- The side wall of a lift-off cover over a robot's battery and computer. A separate top sheet and a curved grille are welded into it.
- Datum: the robot's centreline, the floor, and the rear axle; distances run forward.
- The body shell below is 236 mm wide, with a half-round nose that ends 610 mm forward. Its rim is 516 mm high. Two ears on each side hold M4 nuts 518 mm high, 257 and 440 mm forward, behind 0.5 mm shims.
- At the rear the cover meets a deck whose top is 520 mm high and whose front edge is 172 mm forward. The deck is 236 mm wide there, like the shell, and widens to 268 mm at 135 mm forward.
- Three range sensors, a fan and a loudspeaker work through the front. They need a clear opening at least 65 mm high and 90° round.
- Room: up to 650 mm high and 640 mm forward.
- One person takes it off for every battery exchange. 40 a year.

The cover comes off often, so it should be light and slip over the shell without being forced.

1. One strip of 2 mm 5052, about 1.1 m long and 109 mm high, forms both sides and the front. It is laser-cut flat with its window and holes, rolled at the front, and bent once at each end of the roll.
2. The front is a single arc of 150 mm outside radius, so the grille behind it can be rolled to match. Where it meets the sides, two bends of 6 mm inside radius turn the remaining 38.5°.
3. The inside is 238 mm wide, 1 mm a side over the shell. The shims take 0.5 mm of that and the paint on both parts some 0.15 mm, which leaves 0.35 mm a side for the cover to slip on. At 237 mm nothing would be left at the shims, and the paint would make it bind. The screws draw the sides in. The top sheet has to fill the 238 mm between the sides, so its designer is asked to make it 1 mm wider than for a 237 mm inside. At the nose 1 mm is left. The lower edge hangs 6 mm below the shell's rim and hides the joint.
4. The window is 71 mm high and spans 99°. It leaves 13 mm of sheet below and 25 mm above.
5. Four 5 mm holes give the M4 screws play over a welded body. The rear edges slope at 28.5° from upright.

The model, in FreeCAD:

```python
"""Hood. Its nose points to -x. The origin is the bow's centre at the lower edge, 463 mm forward of the rear axle and 510 mm above the floor;
the places among the constants count from the axle and the floor."""

import math
import FreeCAD as App
import Part
from FreeCAD import Vector

PLAY = {4: 5, 5: 7, 6: 7}  # wide holes, where a screw meets a weldment
SKIN = 2  # thickness of the sheet
HOOD_Z, HOOD_TOP, HOOD_HALF, HOOD_TIP = 510, 619, 121, -613  # inside, 1 mm a side over the shell: 0.5 for the shims, the rest for paint and play
BOW_R, BOW_ANGLE, BOW_BLEND = 150, 51.5, 6  # the blend into each side is an inside radius
BOW_X = HOOD_TIP + BOW_R
HOOD_REAR, HOOD_RAKE = -150, 28.5  # the foot of the sloping end, and its angle from upright
HOOD_SCREW_XS = (-440, -257)
HOOD_SCREW_Z = 518
WINDOW_Z = 523
WINDOW_H = 71
WINDOW_ANGLE = 49.5
SPARE = 10  # how far the sheet and the cutters run past the sloping end


def outline(corners):
    """A face within lines through the corners (u, v), with a tangent arc at each one given as (u, v, radius)."""
    spots, runs = [Vector(c[0], c[1], 0) for c in corners], []
    for k, corner in enumerate(corners):
        p = spots[k]
        if len(corner) < 3:
            runs.append((p, None, p))
            continue
        a, b = (spots[k - 1] - p).normalize(), (spots[(k + 1) % len(spots)] - p).normalize()
        half, r = a.getAngle(b) / 2, corner[2]
        runs.append((p + a * (r / math.tan(half)), p + (a + b).normalize() * (r / math.sin(half) - r), p + b * (r / math.tan(half))))
    edges = []
    for run, following in zip(runs, runs[1:] + runs[:1]):
        if run[1] is not None:
            edges.append(Part.Arc(*run).toShape())
        edges.append(Part.LineSegment(run[2], following[0]).toShape())
    return Part.Face(Part.Wire(edges))


def hood_rear(z):
    return HOOD_REAR - BOW_X - z * math.tan(math.radians(HOOD_RAKE))


def hood_plan(inset):
    """Corners of the hood's outline, inset from its outside."""
    angle, half = math.radians(BOW_ANGLE), HOOD_HALF - inset
    apex = -(BOW_R - inset) / math.cos(angle)
    corner = apex + half * math.tan(angle)
    rear = hood_rear(0) + SPARE
    blend = BOW_BLEND + SKIN - inset
    return [(rear, half), (corner, half, blend), (apex, 0, BOW_R - inset), (corner, -half, blend), (rear, -half)]


height = HOOD_TOP - HOOD_Z
hood = outline(hood_plan(0) + hood_plan(SKIN)[::-1]).extrude(Vector(0, 0, height))

# the sloping end
low, high = -SPARE, height + SPARE
back = hood_rear(0) + 3 * SPARE
side = -HOOD_HALF - SPARE
rake = Part.Face(Part.makePolygon([
    Vector(hood_rear(low), side, low),
    Vector(back, side, low),
    Vector(back, side, high),
    Vector(hood_rear(high), side, high),
    Vector(hood_rear(low), side, low),
])).extrude(Vector(0, -2 * side, 0))
hood = hood.cut(rake)

# the window, so many degrees to each side of the nose
window = Part.makeCylinder(BOW_R + 5, WINDOW_H, Vector(0, 0, WINDOW_Z - HOOD_Z), Vector(0, 0, 1), 2 * WINDOW_ANGLE)
window.rotate(Vector(0, 0, 0), Vector(0, 0, 1), 180 - WINDOW_ANGLE)
hood = hood.cut(window)

# the screw holes, through both sides
for x in HOOD_SCREW_XS:
    hood = hood.cut(Part.makeCylinder(PLAY[4] / 2, -2 * side, Vector(x - BOW_X, side, HOOD_SCREW_Z - HOOD_Z), Vector(0, 1, 0)))

result = hood
Part.show(result)
```
